A roller stand on a tube-straightening machine has two flat steel legs. This part joins one leg to the machine's table.

- Quantity: 240 a year.
- Datum: the table's face (z 0), the leg's middle plane (x 0) and the tube's upright plane (y 0).
- The leg is 15 mm thick and 120 mm wide, centred on the datum planes. Its lower end must stand at z 12.
- The table has two M8 threads at x 21.5, y ±45. The bolts have washers 16 mm round.
- Dragging tube pushes the leg's top along x, either way, with 300 N at z 115.
- The leg must stay upright, since it sets the rollers' line.

A short length of 40 x 12 mm bright flat meets this brief with a saw cut at each end and two drilled holes. The bar's own faces set the leg's height of 12 mm. S235 is chosen because the leg is welded on.

The piece is 120 mm long, to match the leg, which stands flush with one long edge. The 9 mm holes are then 14 mm from the leg's face, so a washer leaves 6 mm for the weld.

Pushed toward the bolts, the leg tips the foot about its far edge, 11 mm beyond them. The moment is 300 x 115 = 34,500 N mm, which pulls each M8 bolt with 34,500 / 11 / 2 = 1,570 N. At the section through both holes the stress is 34,500 / (102 x 12²/6) = 14 N/mm², so the foot stays flat and the leg upright.

The part in OpenSCAD (millimetres):

```openscad
// Bank foot.

$fn = 96;

eps = 0.01;

clear_8 = 9;  // ISO 273
bank_edges = [-60, 60];
bank_leg_t = 15;
bank_foot_w = 40;
bank_foot_t = 12;
bank_foot_holes = [[21.5, -45], [21.5, 45]];

module bank_foot() {
    difference() {
        translate([-bank_leg_t / 2, bank_edges[0], 0])
            cube([bank_foot_w, bank_edges[1] - bank_edges[0], bank_foot_t]);

        for (p = bank_foot_holes)
            translate([p[0], p[1], -eps])
                cylinder(d = clear_8, h = bank_foot_t + 2 * eps);
    }
}

bank_foot();
```
